Between the hard core of a fur ball and its coat lies a soft layer; this is its front half. It cushions a 1 m fall of the 160 g toy. In mm: x across, y backwards from the parting, z up from the floor.

- Core: half ball 80 wide, z 12 to 77, front at y −30, with a moulding stub up to 0.5 proud at x 40, z 39.
- Two eye tubes at x ±17, z 43: 29 across at y −37, 1° wider per side towards the core. The hard eyes in them reach y −38.5.
- Coat backing: 105 wide, top z 90, front y −41. Cloth and label take 0.6 above the floor.
- Microphones at x ±11, z 64 need open air paths.
- Leads enter the core at x 8, z 22 and x 0, z 67; one of the latter comes down from z 84.
- The toy's centre of mass is 41 up and 1.6 behind the parting; it must not tip forwards on a 15° slope.

Soft foam, moulded in two parts, fills the space: 13.4 thick in front, about 12 at the sides and crown. If it gives by 5 mm, a 1 m fall stops at about 200 g on average, with a peak near 400 g, instead of shattering something.

A plain half ball couldn't give that much in a fall on the face: with its front at y −40.5, the eyes would strike the floor after 2 mm, 3 too soon, and the average would then be 500 g or more. In a fall turned towards one eye, that eye would strike first: beside its outer edge, at x 32, such foam is only at y −34. So a raised face surrounds both tubes at y −43.5, 5 ahead of the eyes, and reaches out to x 38, where its flanks lean back to the cheeks.

Above and below, this face ends at z 59 and 26, just short of the field coil and the chin electrode, which are stuck on the foam. That leaves a lip only 1.4 thick over each eye; the foam beside it and between the eyes carries the blow. The coat's designer is asked to bring the backing forward to y −44 round the eyes, with up to 6 mm more cloth to turn down into them.

The underside is cut flat at z 0.6. This seat reaches 16 ahead of the parting, so the toy tips forwards only at atan((16 + 1.6) / 41) = 23°.

The inside lies 0.1 off the core, and the two eye bores key the foam on the tubes. A scallop, 1.2 deep, clears the moulding stub, which would otherwise lift the foam off the rim.

All other openings run along y, so the mould needs no slides: sound ducts of 3.4, a 3 mm hole at the chin, and a slot 3 wide and 20 high at the brow. The slot lets the upper lead lie inside the foam, where a hand won't feel it.

The model, in CadQuery:

```python
"""Front padding."""

import math
import cadquery as cq

FRONT = -1  # the halves part on y = 0
DRAFT = 1
WITHIN, BEYOND = 12, 50  # distances from the parting: well inside the core, and clear of the coat
COAT = {"half": 52.5, "mid": 38, "up": (52, 2.1), "down": (41, 2.05), FRONT: (41, 2.4, 5)}  # under the pile; the floor cuts a flat seat
CORE = {"half": 40, "mid": 39, "up": (38, 2.3), "down": (27, 2.6), FRONT: (30, 2.4, 4)}
CLOTH = 0.3
PAD_UNDER, PAD_FIT = 0.5, 0.1  # the padding lies this far under the roots and off the core
SHELL_GATE = (CORE["half"], CORE["mid"])  # each shell is gated on its rim here
SCALLOP_D, SCALLOP_DEEP, SCALLOP_LONG = 12, 1.2, 4  # a scallop in each padding clears that gate's vestige
EYE_X = 17
EYE_Z = 43
EYES = [(-EYE_X, EYE_Z), (EYE_X, EYE_Z)]
TUBE_D = 29
MASK, MASK_R, MASK_LEAN = (76, 42), 20, 15  # the raised face round both eyes: its outline in front, and the lean of its flanks
MASK_Y, MASK_Z, MASK_H = -43.5, 42.5, 32.8  # 5 ahead of the eyes; cut level between the field coil and the chin electrode
LABEL = (14, 24, 0.3)
SEAT_Z = CLOTH + LABEL[2]  # the flat underside of the padding
BROW_HOLE, CHIN_HOLE, LEAD_HOLE = (0, 67), (8, 22), 3  # the leads from the padding come in here, before their contacts go into the plugs
BROW_SLOT_H = 20  # the padding's slot, from that hole up to coil and crown electrode
MICS = [(-11, 64), (11, 64)]
MIC_DUCT = 3.4


def pins(spots, d, y0, y1, draft=DRAFT):
    """Round bosses or holes along y at the spots (x, z): d across at y0, growing by the draft toward y1."""
    long, way = abs(y1 - y0), math.copysign(1, y1 - y0)
    more = long * math.tan(math.radians(draft))
    return cq.Workplane("XY").newObject(
        [cq.Solid.makeCone(d / 2, d / 2 + more, long, cq.Vector(x, y0, z), cq.Vector(0, way, 0)) for x, z in spots]
    )


def bar(spot, size, y0, y1, draft=DRAFT, r=0):
    """A rib, pocket or slot along y, like pins: size is (wide, high) at y0, r the corner radius."""
    def outline(more):
        sketch = cq.Sketch().rect(size[0] + 2 * more, size[1] + 2 * more)
        return sketch.vertices().fillet(r + more).reset() if r else sketch

    more = abs(y1 - y0) * math.tan(math.radians(draft))
    return (
        cq.Workplane("XZ", origin=(spot[0], y0, spot[1]))
        .placeSketch(outline(0), outline(more).moved(cq.Location(cq.Vector(0, 0, y0 - y1))))
        .loft(ruled=True)
    )


def reach(a, b, fullness, angle):
    """The radius of an oval with the half axes a and b; fullness 2 is an ellipse."""
    return (abs(math.cos(angle) / a) ** fullness + abs(math.sin(angle) / b) ** fullness) ** (-1 / fullness)


def girth(shape, inset, turn):
    high, fullness = shape["up" if math.sin(turn) > 0 else "down"]
    return reach(shape["half"] - inset, high - inset, fullness, turn)


def section(shape, inset, y=0, share=1, rise=0):
    """The outline across a ball, as a share of its widest one."""
    turns = [math.radians(a) for a in range(-90, 270, 15)]
    points = [
        cq.Vector(
            share * girth(shape, inset, t) * math.cos(t),
            y,
            shape["mid"] + rise + share * girth(shape, inset, t) * math.sin(t),
        )
        for t in turns
    ]
    pull = (points[1] - points[0]).Length
    tangents = [cq.Vector(pull, 0, 0), cq.Vector(-pull, 0, 0)]
    return cq.Wire.assembleEdges(
        [
            cq.Edge.makeSpline(half, tangents=tangents[::way], parameters=list(range(13)), scale=False)
            for half, way in ((points[:13], 1), (points[12:] + points[:1], -1))
        ]
    )


def dome(shape, side, inset=0):
    """Half a ball, lofted from the parting to its pole; it leans in from the parting by the draft."""
    deep, fullness, rise = shape[side]
    rings = []
    for step in range(13):
        lat = math.radians(step * 7.25)
        share, out = (reach(1, 1, fullness, lat) * f(lat) for f in (math.cos, math.sin))
        rings.append(section(shape, inset, side * (deep - inset) * out, share * (1 - 1.5 * math.radians(DRAFT) * out), rise * out**2))
    return cq.Workplane(obj=cq.Solid.makeLoft(rings))


def padding_outside():
    """The padding as a solid half ball, with the openings that are formed from outside."""
    below = cq.Workplane("XY", origin=(0, 0, SEAT_Z)).rect(4 * BEYOND, 4 * BEYOND).extrude(-BEYOND)
    mask = bar((0, MASK_Z), MASK, MASK_Y, -WITHIN, MASK_LEAN, r=MASK_R).intersect(
        bar((0, MASK_Z), (2 * BEYOND, MASK_H), -BEYOND, 0)
    )
    brow = (BROW_HOLE[0], BROW_HOLE[1] + (BROW_SLOT_H - LEAD_HOLE) / 2)
    return (
        dome(COAT, FRONT, PAD_UNDER)
        .cut(below)  # the seat
        .union(mask)  # strikes the floor before the eyes do
        .cut(pins(MICS, MIC_DUCT, -WITHIN, -BEYOND))
        .cut(pins([CHIN_HOLE], LEAD_HOLE, -WITHIN, -BEYOND))
        .cut(bar(brow, (LEAD_HOLE, BROW_SLOT_H), -WITHIN - 4, -BEYOND, r=1))
    )


def padding_room():
    """What the padding leaves free for the core."""
    scallop = (SHELL_GATE[0] + SCALLOP_DEEP - SCALLOP_D / 2, SHELL_GATE[1])
    return (
        dome(CORE, FRONT, -PAD_FIT)
        .union(pins([scallop], SCALLOP_D, FRONT * SCALLOP_LONG, 0))
        .union(pins(EYES, TUBE_D, -BEYOND, -WITHIN))
    )


result = padding_outside().cut(padding_room())
```
